Refractory nozzles of up to 25 kg are lowered by hand onto a saw carriage, bore downward, and must come to rest midway between two blades. The locating piece stands on the carriage bed, which is 20 mm thick and has a 14 mm slot running along the feed, and it enters the nozzle's 60 mm bore from below. Because a clamp then pushes plates 136 to 170 mm deep against a fixed jaw, the piece must follow the bore along the slot by at least 17 mm, yet hold it sideways and stay in the bed when the nozzle is lifted off; the work is dry, with abrasive dust, and 30 pieces a year are needed.

Sideways the nozzle must be held, and along the feed it must be free, so the piece has a round land for the bore and a round shank for the slot. Both are turned from C45 in one chucking, which keeps them on one axis; the cone follows.

The land is 59.6 mm across and 12 mm high, 0.2 mm clear of the bore on each side. Above it a cone narrows to 44 mm over 14 mm, so a heavy nozzle can come down up to 8 mm off centre and still find its way. A lift of 26 mm frees it.

The 13.85 mm shank slides in the 14 mm slot. It is 20.3 mm long, 0.3 more than the bed's thickness, and has an M6 thread in its end. A large washer, 18 mm across, screwed up against it therefore stops the spigot from lifting out without clamping it to the bed; an ordinary M6 washer, 12 mm across, would pass through the slot.

CAD program (FreeCAD, mm):

```python
"""Centring spigot."""

import FreeCAD as App
import Part
from FreeCAD import Vector

BED_T = 20
WORK_BORE = 60
SPIGOT_D, SPIGOT_LAND, SPIGOT_TIP, SPIGOT_H = WORK_BORE - 0.4, 12, 44, 26  # it centres the bore between the blades, and floats along the guide slot
GUIDE_W = 14
TONGUE_H = BED_T + 0.3
TIP_THREAD = 12
TONGUE_W = GUIDE_W - 0.15
PITCH = {4: 0.7, 5: 0.8, 6: 1, 8: 1.25, 10: 1.5, 12: 1.75, 16: 2}


def turn(profile):
    """Revolves corners (diameter, z) about Z."""
    points = [Vector(d / 2, 0, z) for d, z in profile]
    face = Part.Face(Part.makePolygon(points + points[:1]))
    return face.revolve(Vector(0, 0, 0), Vector(0, 0, 1), 360)


def blind_holes(piece, places, way, corners):
    """Holes with walls of these corners (diameter, depth), which end in the drill's point."""
    last_d, floor = corners[-1]
    hole = turn([(0, 0), *corners, (0, floor + 0.3 * last_d)])
    turned = App.Rotation(Vector(0, 0, 1), Vector(*way))
    for place in places:
        piece = piece.cut(hole.transformed(App.Placement(Vector(*place), turned).toMatrix()))
    return piece


def tapped(piece, places, d, depth, way=(0, 0, -1), drilled=0):
    """Blind tapped holes, drilled at least three pitches deeper than the thread."""
    core = d - PITCH[d]
    return blind_holes(piece, places, way, [(d, 0), (d, depth), (core, depth), (core, max(drilled, depth + 3 * PITCH[d]))])


def shank(d, length, edge=0.6):
    return [(0, -length), (d - 2 * edge, -length), (d, edge - length)]


def make_centring_spigot():
    """One for each bore of nozzle"""
    piece = turn([*shank(TONGUE_W, TONGUE_H), (TONGUE_W, 0), (SPIGOT_D, 0), (SPIGOT_D, SPIGOT_LAND), (SPIGOT_TIP, SPIGOT_H), (0, SPIGOT_H)])
    return tapped(piece, [(0, 0, -TONGUE_H)], 6, TIP_THREAD, (0, 0, 1))


result = make_centring_spigot()
Part.show(result)
```
